Two of these clamp the tilting iron drum of a dividing head in its base. Sizes are from the tilt axis and the head's middle plane.

- The drum carries a dovetail band. Its right flank runs from 65 mm radius, 30.6 mm right of the middle plane, to 69.5 mm radius, 31.7 mm right. The crest is at 70 mm. The left flank mirrors the right one and bears on a matching flank in the base.
- Each part works in a 25 mm bore in the base, parallel to the axis and 77 mm from it, open from 16 to 45 mm right of the middle plane.
- An M10 bolt from the left ends 43 mm right of the middle plane. At 12 N m it pulls about 6,000 N.
- Together they must hold 154 N m by friction, taken as 0.15, and let go within half a turn of the bolt.
- A flange on the drum sweeps past 45.5 mm right of the middle plane.
- Coolant and chips get in.
- 3,000 a year, two per head.

A round plug with a notch in one side can hook over the band and be drawn against its flank. The notch's face follows the flank's cone, so about 60 mm² bears: 6,000 / 60 = 100 MPa. Because the flank leans, the pull also draws the drum down into the base. The pair holds 0.15 x 2 x 12,000 x 0.067 = 240 N m, counting both flanks of the band.

The flank pushes about 9 mm to one side of the bolt, which tries to tip the plug. A tail therefore runs on under the band, and the plug is guided over 26 mm. The tail's flat lies 0.5 mm from the crest and stops the plug turning with the bolt. Seated, the plug stands 1.5 mm off the bore's floor, so it tightens on the band alone.

The thread fills the outer 14 mm, with a 10.5 mm clearance hole before it. Phosphor bronze slides on iron without seizing and does not rust into its bore. The plug is turned to 24.9 mm, then the notch is milled.

CAD program (build123d, mm):

```python
"""Clamp wedge. The origin is on the bore's axis, 77 mm from the tilt axis, at the plug's left end, 17.5 mm right of the middle plane; z points right. x points away from the tilt axis; the notch takes the band's whole flank, and the tail under the band keeps the wedge square."""

from math import radians, tan
from build123d import *

EASY = 0.1
EDGE = 0.5
CLEAR = {4: 4.5, 5: 5.5, 6: 6.6, 8: 9, 10: 10.5}  # clearance holes, ISO 273
DRUM_R = 62.5
BAND_R = 70
BAND_NECK = 60
DOVETAIL = 76
FLANK = tan(radians(90 - DOVETAIL))
LIP_EDGE = 2.5
CLAMP_R = 77
WEDGE_D = 25
WEDGE_FACE = 43.5
WEDGE_L = 26
WEDGE_THREAD = 14
WEDGE_X, WEDGE_FLAT = WEDGE_FACE - WEDGE_L, BAND_R + EDGE - CLAMP_R
CUT = Mode.SUBTRACT


def rounds(start, *steps, mode=Mode.ADD):
    """Cylinders along z, end to end; each step is (diameter, where it ends)."""
    for d, end in steps:
        with Locations((0, 0, (start + end) / 2)):
            Cylinder(d / 2, abs(end - start), mode=mode)
        start = end


def flank_x(r):
    return BAND_NECK / 2 + (r - DRUM_R) * FLANK


inner, root = CLAMP_R - WEDGE_D / 2, DRUM_R + LIP_EDGE
corners = [(inner, 0), (CLAMP_R, 0), *[(r, flank_x(max(r, root)) - WEDGE_X) for r in (CLAMP_R, root, inner)]]
with BuildPart() as notch:
    with BuildSketch(Plane.XZ):
        Polygon(*[(r - CLAMP_R, z) for r, z in corners], align=None)
    revolve(axis=Axis((-CLAMP_R, 0, 0), (0, 0, 1)))
    split(bisect_by=Plane.YZ.offset(WEDGE_FLAT), keep=Keep.BOTTOM)
with BuildPart() as wedge:
    rounds(0, (WEDGE_D - EASY, WEDGE_L))
    chamfer(wedge.edges().filter_by(GeomType.CIRCLE), EDGE)
    rounds(0, (CLEAR[10], WEDGE_L - WEDGE_THREAD), (10, WEDGE_L), mode=CUT)
    add(notch.part, mode=CUT)

result = wedge.part
```
